Side wall for the last stretch of a box boom, from which a 242 kg welding arm hangs. Both walls are the same. Datum: the arm's vertical axis and the boom's lower edge; "inboard" is toward the column.

- The boom is 255 deep, and its main side wall of 10 mm plate ends 525 inboard
- The end plate's inner face is 175 outboard
- A bulkhead meets the wall 175 inboard
- The stretched arm adds 1.0 kN m
- Cables of 22 and 14 come along inside the boom and must leave sideways to plugs under it, whose ends are 394 inboard
- The boom is slung near this end with shackle pins up to 28 mm
- Quantity: 120 a year

This wall continues the main side wall, so it takes the same 10 mm and 255 depth. Between splice and end plate it is 700 long. I laser cut it from S235 and weld it in.

The weakest section is at the cable eye, where the moment is 242 × 9.81 × 0.435 = 1.03 kN m, plus 1.0 from the stretched arm. The two pierced walls alone keep about 115,000 mm³, which gives about 18 MPa.

The cable eye is 110 across, 435 inboard and 85 above the lower edge. That puts it just beyond the plugs' ends, so the cables can turn back down to them. It leaves 30 mm of plate below and 35 to the splice. Having the same eye in both walls makes them one part, and the unused one gives a hand access.

The lifting hole is 32, 305 inboard, in an ear of the same plate that stands 76 over the boom's top edge. At mid-height of the wall it couldn't take a shackle: the box is closed 127 above that, so the shackle's inner leg would have no way in. The hole is 40 over the top edge, because a shackle with a 28 mm pin has eyes about 60 across; that leaves 10 mm for the top plate's weld. The whole boom without the arm weighs about 4 kN. Even if one ear carries it all, the 20 mm of plate over the hole shears at 10 MPa. A sideways pull of half as much, from slings drawn in to one hook, acts up to 56 above the ear's 120 mm foot and bends it at 56 MPa. The main side wall's lifting holes are at mid-height too, so I ask its designer for the same ear, 120 wide and 76 high, over each of them. A 14 mm hole sits above the eye. Cut edges are broken by 0.3 mm.

The model, in FreeCAD:

```python
"""Boom tip side, lying flat on z = 0. x runs inboard, with the arm's axis at x = -2155; y runs up, with the boom's lower edge at y = 3104.5."""

import math
import FreeCAD as App
import Part
from FreeCAD import Vector

MOUNT_Z = 3080
EDGE_BREAK = 0.3


def rounded_outline(points):
    """A face through points (u, v) or (u, v, corner radius)."""
    corners = [Vector(p[0], p[1], 0) for p in points]
    bends = []
    for k, (corner, (_, _, *radius)) in enumerate(zip(corners, points)):
        if radius:
            r = radius[0]
            back = (corners[k - 1] - corner).normalize()
            ahead = (corners[(k + 1) % len(corners)] - corner).normalize()
            half = back.getAngle(ahead) / 2
            start = corner + back * (r / math.tan(half))
            middle = corner + (back + ahead).normalize() * (r / math.sin(half) - r)
            end = corner + ahead * (r / math.tan(half))
            bends.append((start, middle, end))
        else:
            bends.append((corner,))
    edges = []
    for k, bend in enumerate(bends):
        if len(bend) == 3:
            edges.append(Part.Arc(*bend).toShape())
        edges.append(Part.LineSegment(bend[-1], bends[(k + 1) % len(bends)][0]).toShape())
    return Part.Face(Part.Wire(edges))


def oblong(u, v):
    return [(u[0], v[0]), (u[1], v[0]), (u[1], v[1]), (u[0], v[1])]


PAD_T = 24.5
BOOM_LOW, BOOM_DEEP, BOOM_T, BOOM_Y, BOOM_SPLICE = MOUNT_Z + PAD_T, 255, 10, (-2340, 780), -1630
BOOM_TOP = BOOM_LOW + BOOM_DEEP
BOOM_EYE = (-1720, BOOM_LOW + 85)
EYE_D = 110
LIFTING_D = 32
EAR_X, EAR_EYE, EAR_R, EAR_FOOT = -1850, 40, 36, 60  # the lifting ear: its place, the hole's height over the boom, round the hole, and half the foot's width
EAR_TOP = BOOM_TOP + EAR_EYE + EAR_R
TIP_HOLES = [((EAR_X, BOOM_TOP + EAR_EYE), LIFTING_D), ((BOOM_EYE[0], BOOM_TOP - 75), 14)]
outline = oblong((BOOM_Y[0] + BOOM_T, BOOM_SPLICE), (BOOM_LOW, BOOM_TOP))
# The ear stands clear of the closed box, so that a shackle goes round it
outline[3:3] = [(EAR_X + EAR_FOOT, BOOM_TOP, 10), (EAR_X + EAR_R, EAR_TOP, 30), (EAR_X - EAR_R, EAR_TOP, 30), (EAR_X - EAR_FOOT, BOOM_TOP, 10)]
thick = BOOM_T
openings = [(BOOM_EYE, EYE_D), *TIP_HOLES]

plate = rounded_outline(outline).extrude(Vector(0, 0, thick))
for (x, y), d in openings:
    plate = plate.cut(Part.makeCylinder(d / 2, thick + 2, Vector(x, y, -1)))

# All edges of the top and bottom faces
rims = [e for e in plate.Edges if abs(e.CenterOfMass.z - thick / 2) > thick / 4]
plate = plate.makeChamfer(EDGE_BREAK, rims)

result = plate
Part.show(result)
```
